On each side of a rail cart, one wheel box stands at the front and one at the rear. This part joins the two. Positions are from its middle and from the boxes' underside.

- The boxes are 1,220 mm apart, 120 mm wide and 200 mm high. The part's outer face is flush with theirs.
- The wheels stand outside the cross tubes that load the boxes, so the part carries a bending moment of 3.3 kN m.
- Two roller brackets bolt to the outer face, each with four M10: 568 mm either way, ±25 mm, at heights of 85 and 162 mm. Each may bring 4.9 kN, 110 mm out.
- A current collector's arm takes two M8, at ±45 mm and a height of 115.
- Cables pass in grommets for 25 mm holes: at ±300 mm, height 76, and at +245 mm, height 55.
- One pattern serves both sides, 80 a year, indoors.

The 3.3 kN m and the bolted brackets both ask for a tall, flat outer wall. I bend 10 mm S235 plate to an angle: a wall 200 mm high, as tall as the boxes, and a foot that reaches 120 mm inward, as wide as they are. Both legs can then be welded to the boxes all along their ends. At the bracket holes the bending stress is about 36 MPa, taking the angle as bending upright.

An open angle is weak in twist. The brackets sit only 42 mm from the boxes, though, so their 539 N m goes almost straight into those.

Ten millimetres also gives the M10 bolts one diameter of thread, so no nuts are needed behind the wall. The inside bend radius is 12 mm.

All holes are laser cut in the flat, and those for screws are then tapped. Turned half round, the same part fits the other side, where the passage at 245 mm and the two M8 threads stay unused.

The model, in build123d:

```python
"""Side member."""

from build123d import *

UP = (0, 0, 1)
RIGHT = (1, 0, 0)
LEFT = (-1, 0, 0)
FAR = (0, 1, 0)
SIDES = (-1, 1)
FRONT_BOX = 545
REAR_BOX = 1765
BOX_W = 120
BOX_Z = 260
BOX_TOP = 460
SIDE_T, SIDE_R = 10, 12
GAP_ARM_Y = 568
GAP_BOLTS = [(y, z) for y in (-25, 25) for z in (345, 422)]
OVERHANG_HOLE = (300, 336)
TOW_BOLT_Z = 375
FEED_HOLE = (245, 315)


def at(x=0, y=0, z=0, way=UP, across=None):
    """A place whose own z points along way."""
    return Plane((x, y, z), x_dir=across or (UP if way[2] == 0 else RIGHT), z_dir=way).location


def rod(d, z0, z1, mode=Mode.ADD):
    with Locations((0, 0, (z0 + z1) / 2)):
        Cylinder(d / 2, abs(z1 - z0), mode=mode)


def drill(d, points, way, depth):
    with Locations(*[at(*p, way) for p in points]):
        rod(d, 0, depth, Mode.SUBTRACT)


def outline(points):
    """A face through corners (x, y) or (x, y, radius)."""
    with BuildSketch() as face:
        area = sum(a[0] * b[1] - a[1] * b[0] for a, b in zip(points, [*points[1:], points[0]]))
        Polygon(*[p[:2] for p in (points if area > 0 else points[::-1])], align=None)
        for x, y, radius in (p for p in points if len(p) == 3):
            fillet(face.vertices().sort_by_distance((x, y, 0))[0], radius)
    return face.sketch


def folded(points, t, r=None):
    """The section of a bent sheet, t thick to the left of the line through points, with inside radius r."""
    line, r = [Vector(p) for p in points], r or t
    lefts = [Vector(0, 0, 1).cross(b - a).normalized() for a, b in zip(line, line[1:])]
    face, back = [], []
    for k, p in enumerate(line):
        before, after = lefts[max(k - 1, 0)], lefts[min(k, len(lefts) - 1)]
        q, turn = p + (before + after) * (t / (1 + before.dot(after))), before.cross(after).Z
        face.append((p.X, p.Y, r + t * (turn > 0)) if turn else (p.X, p.Y))
        back.append((q.X, q.Y, r + t * (turn < 0)) if turn else (q.X, q.Y))
    return outline(face + back[::-1])


def along_y(section, y0, y1):
    extrude(Plane.XZ.offset(-y0) * section, y1 - y0, FAR)


half = (REAR_BOX - FRONT_BOX) / 2
with BuildPart() as member:
    along_y(folded([(-BOX_W, 0), (0, 0), (0, BOX_TOP - BOX_Z)], SIDE_T, SIDE_R), -half, half)
    drill(10, [(0, s * GAP_ARM_Y + y, z - BOX_Z) for s in SIDES for y, z in GAP_BOLTS], LEFT, SIDE_T)
    drill(8, [(0, s * 45, TOW_BOLT_Z - BOX_Z) for s in SIDES], LEFT, SIDE_T)
    drill(25, [(0, y, z - BOX_Z) for y, z in (FEED_HOLE, *[(s * OVERHANG_HOLE[0], OVERHANG_HOLE[1]) for s in SIDES])], LEFT, SIDE_T)

result = member.part
```
